- Covers the open part of a round hub face on a robot's tilting hand, so that moving motor leads can't catch on it.
- Datum: centre of the hub, Ø196; x points to the rear.
- Four M5 threads, 10 deep, at a radius of 85 mm, at ±62° and ±110° from x.
- The hand's barrel rises from the same face; its rounded foot ends at x = −46.
- A motor lies over the face with a gap of 7 mm, across a strip 110 wide along x.
- The leads pass no closer than 107 from the hub's centre.
- No load but the rub of the leads; swings ±125°.
- Yearly need: 200.

The motor leaves 7 mm, so a flat 3 mm plate fits with 4 to spare, and the four screws sit outside the motor's strip where their heads have room. Laser-cut S235 needs no other work than rounded edges and coating. Leads that rub on a sharp laser-cut edge can chafe through, so both edges of the outline are rounded to a radius of 1 mm before the plate is coated. The two corners at the straight side are cut to a radius of 5 mm, which still covers the hub's edge.

The outline is a disc of 103 mm radius. It covers the hub's edge with a 5 mm overhang and stays inside the path of the leads. On the barrel side I cut it off straight at x = −45. That leaves 1 mm to the barrel's rounded foot; a plate that rode up on the radius wouldn't lie flat. The holes are 5.5 mm, enough play for threads in a machined casting.

The part in build123d (millimetres):

```python
"""Tilt cover."""

import math
from collections import namedtuple
from build123d import *

def rear(x, y=0, z=0):
    """A plane that looks backward; y and z are drawn on it."""
    return Plane((x, y, z), (0, 1, 0), (1, 0, 0))


def polar(r, angle, about=(0, 0)):
    return about[0] + r * math.cos(math.radians(angle)), about[1] + r * math.sin(math.radians(angle))


CUTTER_R = 10
Seat = namedtuple("Seat", "floor d inner height lead fine bored", defaults=[0, False, False])
Back = namedtuple("Back", "floor d inner height")
Groove = namedtuple("Groove", "floor d inner height")
Oval = namedtuple("Oval", "floor circles band height")
Flat = namedtuple("Flat", "floor w h height r", defaults=[CUTTER_R])
Spot = namedtuple("Spot", "floors d height")
Tick = namedtuple("Tick", "floor length")
Holes = namedtuple("Holes", "mouths d depth thread reamed pitch", defaults=[0, False, 0])
TAP_DRILL = {3: 2.5, 4: 3.3, 5: 4.2, 6: 5, 8: 6.8, 10: 8.5, 12: 10.2, 16: 14, 20: 17.5}
CLEAR = {3: 3.4, 4: 4.5, 5: 5.5, 6: 6.6, 8: 9, 10: 11, 12: 13.5, 16: 17.5}
TICK = 0.6  # depth of an engraved line
PLATE_T = 3
BARREL_REAR = -56
BARREL_BLEND = 10  # where the barrel's rear runs into the hub
TILT_COVER_R, TILT_COVER_CHORD = 103, BARREL_REAR + BARREL_BLEND + 1
TILT_COVER_SCREWS = [polar(85, a) for a in (-110, -62, 62, 110)]
TILT_COVER_CORNER, TILT_COVER_EDGE = 5, 1  # radii of the outline's corners and of its edges, on which the leads rub


def band(circles, inset=0):
    """The face inside a band that runs anticlockwise round circles (x, y, r); a negative r is a hollow."""
    circles = [(Vector(x, y), r - inset) for x, y, r in circles]
    normals = []
    for (a, ra), (b, rb) in zip(circles, circles[1:] + circles[:1]):
        normals.append(math.atan2((b - a).Y, (b - a).X) - math.acos((ra - rb) / (b - a).length))
    on = lambda k, angle: circles[k][0] + Vector(math.cos(angle), math.sin(angle)) * circles[k][1]
    edges = []
    for k, (_, r) in enumerate(circles):
        start, end = normals[k - 1], normals[k]
        turn = (end - start) % math.tau if r > 0 else -((start - end) % math.tau)
        edges += [Edge.make_three_point_arc(on(k, start), on(k, start + turn / 2), on(k, end)), Edge.make_line(on(k, end), on((k + 1) % len(circles), end))]
    return Face(Wire(edges))


def turned(points):
    """A solid of revolution about z through (radius, z) points."""
    return Solid.revolve(Face(Wire.make_polygon([(r, 0, z) for r, z in points])), 360, Axis.Z)


def slab(plane, face, height, edge=0, taper=0, both=False):
    """A face drawn on a plane and raised (or sunk, by a negative height), with its far edges rounded, or those of both ends."""
    with BuildPart() as part:
        extrude(face, amount=abs(height), dir=(0, 0, 1), taper=taper)
        if edge:
            ends = part.faces().filter_by(Plane.XY).sort_by(Axis.Z)
            fillet([e for f in (ends if both else ends[-1:]) for e in f.edges()], edge)
    return plane.location * (part.part.solid() if height > 0 else part.part.solid().mirror(Plane.XY))


def disc(r, x=0, y=0):
    return Face(Wire.make_circle(r, Plane((x, y, 0))))


def rect(w, h, r=0, x=0, y=0):
    face = Face.make_rect(w, h, Plane((x, y, 0)))
    return face.fillet_2d(r, face.vertices()) if r else face


def polygon(points, r=0):
    face = Face(Wire.make_polygon(points))
    face = face if face.normal_at().Z > 0 else Face(Wire.make_polygon(points[::-1]))
    return face.fillet_2d(r, face.vertices()) if r else face


def drill_size(holes):
    return (holes.d - holes.pitch if holes.pitch else TAP_DRILL[holes.d]) if holes.thread else holes.d


def swept(f):
    """The room that one machining feature takes away."""
    if isinstance(f, Holes):
        r, major = drill_size(f) / 2, f.d / 2
        thread = [(major, -f.thread), (r, -f.thread)] if f.thread else []
        tool = turned([(0, 1), (major, 1), *thread, (r, -f.depth), (0, -f.depth - r / math.tan(math.radians(59)))])
        return [p.location * tool for p in f.mouths]
    if isinstance(f, Spot):
        return [Solid.make_cylinder(f.d / 2, f.height, p) for p in f.floors]
    if isinstance(f, Flat):
        return [f.floor.location * Solid.extrude(rect(f.w, f.h, f.r), (0, 0, f.height))]
    if isinstance(f, Oval):
        return [f.floor.location * Solid.extrude(Face(band(f.circles).outer_wire(), [band(f.circles, f.band).outer_wire()]), (0, 0, f.height))]
    if isinstance(f, Tick):
        return [f.floor.location * slab(rear(-f.length / 2), polygon([(0, -TICK), (2 * TICK, TICK), (-2 * TICK, TICK)]), f.length)]
    r, lead = f.d / 2, f.lead if isinstance(f, Seat) else 0
    mouth = [(r, f.height - lead), (r + lead, f.height), (r + lead, f.height + 0.5)] if lead else [(r, f.height)]
    return [f.floor.location * turned([(f.inner / 2, 0), (r, 0), *mouth, (f.inner / 2, mouth[-1][1])])]


def machine(features):
    """Takes the milled faces and seats, and then the holes, from the part that is being built."""
    for kinds in ((Flat, Oval, Back), (Seat,), (Spot, Tick, Groove), (Holes,)):
        if tools := [tool for f in features if isinstance(f, kinds) for tool in swept(f)]:
            add(tools, mode=Mode.SUBTRACT, clean=kinds == (Holes,))


outline = (disc(TILT_COVER_R) - rect(200, 300, 0, TILT_COVER_CHORD - 100)).face()
thickness = PLATE_T
holes = [(TILT_COVER_SCREWS, CLEAR[5])]
windows = ()
cuts = ()

with BuildPart() as part:
    with BuildSketch():
        add(outline)
        for points, d in holes:
            with Locations(points):
                Circle(d / 2, mode=Mode.SUBTRACT)
        for window in windows:
            add(window, mode=Mode.SUBTRACT)
    extrude(amount=thickness)
    fillet(part.faces().sort_by(Axis.X)[0].edges().filter_by(Axis.Z), TILT_COVER_CORNER)  # both ends of the straight side
    fillet([e for face in part.faces().filter_by(Plane.XY) for e in face.outer_wire().edges()], TILT_COVER_EDGE)
    machine(cuts)

result = part.part
```
